A drone's tail slides onto the ends of two booms. On each side one part continues the boom's Ø50.8 mm outline, because the tail skins are trimmed to it, and holds the tail panel's spars.

From its front end, a joiner tube of Ø44.45 mm is bonded in to a depth of 213 mm. On the panel's side, square to the axis, two spars of Ø15.9 mm enter at 79.7 and 194.7 mm, a 4 mm lead with its grommet at 104.7 mm, and a Ø4.8 mm hinge rod at 221.7 mm. The spars run on through Ø16 holes in both walls of the joiner, to 20.5 mm past the axis. The rod reaches across the bore, must be held in flight, and must draw out straight through the far side for service. A cap with a Ø44.5 mm plug, bonded in, closes the rear; with it, 350 mm of length is available. The panel brings about 190 N of air load. It works outdoors. We need 80 a year.

The outline and the joiner ask for a tube, and 190 N hardly loads one of this size, so the fits decide. I saw 7075-T6 tube, Ø50.8 with the stock 1/8 inch wall, to 327.7 mm. Its 44.45 mm bore would leave the joiner no gap, so it is honed to 44.6 mm, which makes the wall 3.1 mm. That leaves 0.15 mm on the diameter for the joiner's epoxy, and 22 mm of length remain for the cap. 7075 corrodes in the weather, so the outside is painted.

The two spar holes are Ø16, which leaves a 15.875 mm spar 0.125 mm of play. In this 3.1 mm wall alone it could lean 2.3°. With the joiner's far holes it is guided over 46 mm and leans 0.2° at most, close enough to hold the panel's angle while the glue sets. The socket's own holes go through the near wall only. The far wall stays whole there and keeps the rain out. The lead's hole is Ø10, which takes a grommet.

The hinge rod enters by a Ø5.5 hole. Straight across from it the far wall is tapped M6. A short screw there, set in threadlocker, stops the rod, and once it is out the 4.8 mm rod passes through the thread's 5 mm core. This line lies 9 mm behind the joiner's end, so the bore is free.

The part in CadQuery (millimetres):

```python
"""Tail socket. x runs aft from the drone's nose tip, so the front end lies at x = 2950.3; +y is the panel's side."""

import cadquery as cq

CLEAR = {3: 3.4, 4: 4.5, 5: 5.5, 6: 6.6, 8: 9, 12: 12.2}  # clearance holes by thread size; the one for 12 is close
RUDDER_X = 3172
BOOM_D = 50.8
SOCKET_X = (2950.3, 3278)
SOCKET_WALL = 3.1
TAIL_SPAR_XS = (3030, 3145)
TAIL_LEAD_X = 3055
TAIL_LEAD_D = 10
ROD_SCREW_D = 6


def drill(points, d, depth, y=BOOM_D / 2):
    """Cutter for holes at the given (x, z) points, from y towards -y, or towards +y if the depth is negative."""
    return cq.Workplane("XZ", origin=(0, y, 0)).pushPoints(points).circle(d / 2).extrude(depth)


result = (
    cq.Workplane("YZ", origin=(SOCKET_X[0], 0, 0))
    .circle(BOOM_D / 2)
    .circle(BOOM_D / 2 - SOCKET_WALL)
    .extrude(SOCKET_X[1] - SOCKET_X[0])
    .cut(drill([(x, 0) for x in TAIL_SPAR_XS], 16, 12))
    .cut(drill([(TAIL_LEAD_X, 0)], TAIL_LEAD_D, 9))
    .cut(drill([(RUDDER_X, 0)], CLEAR[5], 7))
    .cut(drill([(RUDDER_X, 0)], ROD_SCREW_D, -6, y=-BOOM_D / 2))  # tapped hole, at its major diameter
)
```
